Please design the light cover for the top of a toy quadcopter. It should sparkle when the red, green and blue lamps inside it are lit, and look bright when they are off.

Take the seat as z = 0. The seat is an ABS flange 20.6 mm across, with a ring of 18.16 mm outside diameter standing 0.8 mm high on it. Inside the ring lies a lamp board, 15.8 mm across, its top at z = 0.8. The board has no fixing of its own, and only its outermost 0.6 mm may be touched.

A guard with a 21.1 mm hole must lift off over this part. The craft's height limit leaves 19.5 mm above the seat. Children will pick the craft up here, with up to 5 N sideways at the top, and it will fall from 1 m. The yearly number is 200,000.

It must be clear and survive falls, which rules out brittle polystyrene and acrylic. I choose polycarbonate, moulded in a polished cavity.

The outside is a near-hemisphere of 10.1 mm radius cut into 74 flats, in rows of 20, 20, 15, 12 and 6 with one on top. The flats break up the lamps' light and catch the room's. The top is 10.7 mm above the seat, and the wall there is about 1 mm.

A plain skirt, 1.3 mm high and 20.6 mm across, is the widest part, so the guard passes with about 0.2 mm all round. Inside, the skirt clears the seat's ring by 0.1 mm, which is the room for glue.

Four ribs, 1 mm wide, come down to z = 0.8 and start at radius 7.3. They cover the board's outer 0.6 mm and hold it down, so it needs no screw. The hollow opens straight downward, without slides.

The part in CadQuery (millimetres):

```python
"""Dome."""

import math
import cadquery as cq

RIB_DRAFT = 0.6
CORNERS = (45, 135, 225, 315)
DOME_R = 10.1
DOME_WALL = 1
DOME_SKIRT = 1.3
DOME_CENTRE = 0.6
FACET_DEPTH = 0.4
FACETS = ((11, 20, 0), (27, 20, 9), (42, 15, 0), (57, 12, 15), (73, 6, 0), (90, 1, 0))  # latitude, count, turn
DOME_RIB_R = 7.3
FLANGE_R = DOME_R - DOME_WALL
SKIRT_R = DOME_R + 0.2
BOARD_T = 0.8


def turned(angle, x, y=0, z=0):
    """A point or direction turned about the upright axis."""
    c, s = math.cos(math.radians(angle)), math.sin(math.radians(angle))
    return [x * c - y * s, x * s + y * c, z]


def dome_room():
    top = DOME_CENTRE + FLANGE_R - 0.05
    end = (FLANGE_R - 0.06, BOARD_T + 0.05)
    # the vault's arc is level at the top, so its centre is on the axis
    drop = top - end[1]
    radius = (end[0] ** 2 + drop**2) / (2 * drop)
    half = math.atan2(drop, end[0])
    middle = (radius * math.sin(half), top - radius + radius * math.cos(half))
    return (
        cq.Workplane("XZ")
        .moveTo(0, top)
        .threePointArc(middle, end)
        .lineTo(FLANGE_R + 0.08, BOARD_T)
        .lineTo(FLANGE_R + 0.08, 0)
        .lineTo(0, 0)
        .close()
        .revolve(360, (0, 0, 0), (0, 1, 0))
    )


ball = DOME_R + FACET_DEPTH
centre = cq.Vector(0, 0, DOME_CENTRE)
dome = (
    cq.Workplane("XY", origin=centre.toTuple())
    .sphere(ball)
    .intersect(
        cq.Workplane("XY", origin=(0, 0, DOME_SKIRT)).box(3 * ball, 3 * ball, 2 * ball, centered=(True, True, False))
    )
)
for latitude, count, turn in FACETS:
    for k in range(count):
        normal = cq.Vector(
            *turned(turn + 360 * k / count, math.cos(math.radians(latitude)), 0, math.sin(math.radians(latitude)))
        )
        facet = cq.Plane(origin=normal * DOME_R + centre, normal=normal)
        dome = dome.cut(cq.Workplane(facet).rect(8, 8).extrude(3 * FACET_DEPTH))

skirt = cq.Workplane(obj=cq.Solid.makeCone(SKIRT_R + 0.02, SKIRT_R, DOME_SKIRT))
dome = dome.union(skirt).cut(dome_room())

# ribs that trap the lamp board
spread = 2 * 7 * math.tan(math.radians(RIB_DRAFT))
rib = (
    cq.Workplane("XY", origin=(DOME_RIB_R + 3 / 2, 0, BOARD_T))
    .rect(3, 1)
    .workplane(offset=7)
    .rect(3 + spread, 1 + spread)
    .loft()
)
for corner in CORNERS:
    dome = dome.union(
        rib.rotate((0, 0, 0), (0, 0, 1), corner).intersect(
            cq.Workplane("XY", origin=centre.toTuple()).sphere(DOME_R - DOME_WALL / 2)
        )
    )

result = dome
```
